A rain sampler's drive hangs on a plate at one side of the frame, with a sensor stalk reaching outward. This piece ties that plate to the far side plate, so that it cannot tilt.

Datum: the crank shaft's axis at the drive plate's inner face. X along the machine, to the right as seen from the drive's side, Y up, Z across to the far side (a left-handed set).

- Drive plate: M5 countersunk screws come through at X 74, Y -128 and -36. Nobody can reach nuts behind it.
- Far plate: inner face at Z 317, 6.6 mm holes at X 108, Y 44 and 80. Its lower edge is near Y 9 and has a 25 mm inward flange.
- The near plate's lower edge, flanged alike, crosses above at about Y 2.
- The drive's cover and gasket fill everything up to X 63.
- 100 N on the outermost sensor tilts the plate with 55 N m about X.
- Outdoors; 100 a year.

The tilt acts in the Y-Z plane, so a web standing in that plane takes it on edge. A flange at each end, turned opposite ways, reaches both sets of screws. That makes a Z, laser cut from 3 mm 5052-H32 and folded twice.

The web lies at X 88 to 91, clear of the cover. It starts low, Y -140 to -24, under the near plate's edge, and climbs to Y 32 to 92 at the far plate.

The near flange is 116 mm high, with its screws 92 mm apart. Each then carries 55 / 0.092 = 600 N. Its 6.4 mm holes take M5 clinch nuts, since no spanner gets in. The far holes are 8 mm for M6 screws, and that play takes up the error of two bends in X. It cannot take up an error in the 317 mm length over the flanges: the far plate, of thin sheet, has to spring by that, so hold the length to 0.5 mm either way.

The screws sit 17 mm from the web's outer face, so the near flange bends locally. I estimate 120 MPa there, to be tested, against a yield of about 195 MPa.

The part in FreeCAD (millimetres):

```python
"""Brace. A Z of sheet that stiffens the drive plate against tilting; X runs across from the drive plate (the datum's Z), Y is the height, and the web's outer face lies on z = 0 (the datum's X 91)."""

import math
import FreeCAD as App
import Part
from FreeCAD import Vector

PANEL, PANEL_R = 3, 4
HALF_WIDTH = 160  # over the side plates
INSIDE = HALF_WIDTH - PANEL
BRACE_FLANGE = 26
BRACE_BOLT = 17
BRACE_NEAR, BRACE_FAR, BRACE_MARGIN = (-140, -24), (32, 92), 12  # lower and upper edges at each end
CLINCH_HOLE, BRACE_HOLE = 6.4, 8  # for M5 clinch nuts, and for M6 screws with play


def square_bend(start, out, up, sheet, radius):
    """The section of a square bend that leaves the outer face at start, and turns from out to up."""
    center = start + up * (radius + sheet)
    outer, inner = [(center - up * r, center + (out - up) * (r / math.sqrt(2)), center + out * r)
                    for r in (radius + sheet, radius)]
    return Part.Face(Part.Wire([
        Part.Arc(*outer).toShape(),
        Part.LineSegment(outer[2], inner[2]).toShape(),
        Part.Arc(*inner).toShape(),
        Part.LineSegment(inner[0], outer[0]).toShape(),
    ]))


set_back, span = PANEL + PANEL_R, HALF_WIDTH + INSIDE
web = Part.Face(Part.makePolygon([
    Vector(set_back, BRACE_NEAR[0], 0),
    Vector(span - set_back, BRACE_FAR[0], 0),
    Vector(span - set_back, BRACE_FAR[1], 0),
    Vector(set_back, BRACE_NEAR[1], 0),
    Vector(set_back, BRACE_NEAR[0], 0),
]))
brace = web.extrude(Vector(0, 0, -PANEL))

for face, back, (low, high), way, hole in ((0, 0, BRACE_NEAR, -1, CLINCH_HOLE), (span, -PANEL, BRACE_FAR, 1, BRACE_HOLE)):
    section = square_bend(Vector(face - way * set_back, low, back), Vector(way, 0, 0), Vector(0, 0, way), PANEL, PANEL_R)
    bend = section.extrude(Vector(0, high - low, 0))

    root, tip = back + way * set_back, way * BRACE_FLANGE
    flange = Part.makeBox(PANEL, high - low, abs(tip - root),
                          Vector(min(face, face - way * PANEL), low, min(root, tip)))
    corners = [e for e in flange.Edges
               if abs(e.CenterOfMass.z - tip) < 1e-6 and abs(e.Length - PANEL) < 1e-6]
    flange = flange.makeFillet(4, corners)
    # the far holes are wide, and take up the bends' error in z, not in length
    for y in (low + BRACE_MARGIN, high - BRACE_MARGIN):
        flange = flange.cut(Part.makeCylinder(hole / 2, PANEL, Vector(face, y, way * BRACE_BOLT), Vector(-way, 0, 0)))

    brace = brace.multiFuse([bend, flange]).removeSplitter()

result = brace
Part.show(result)
```
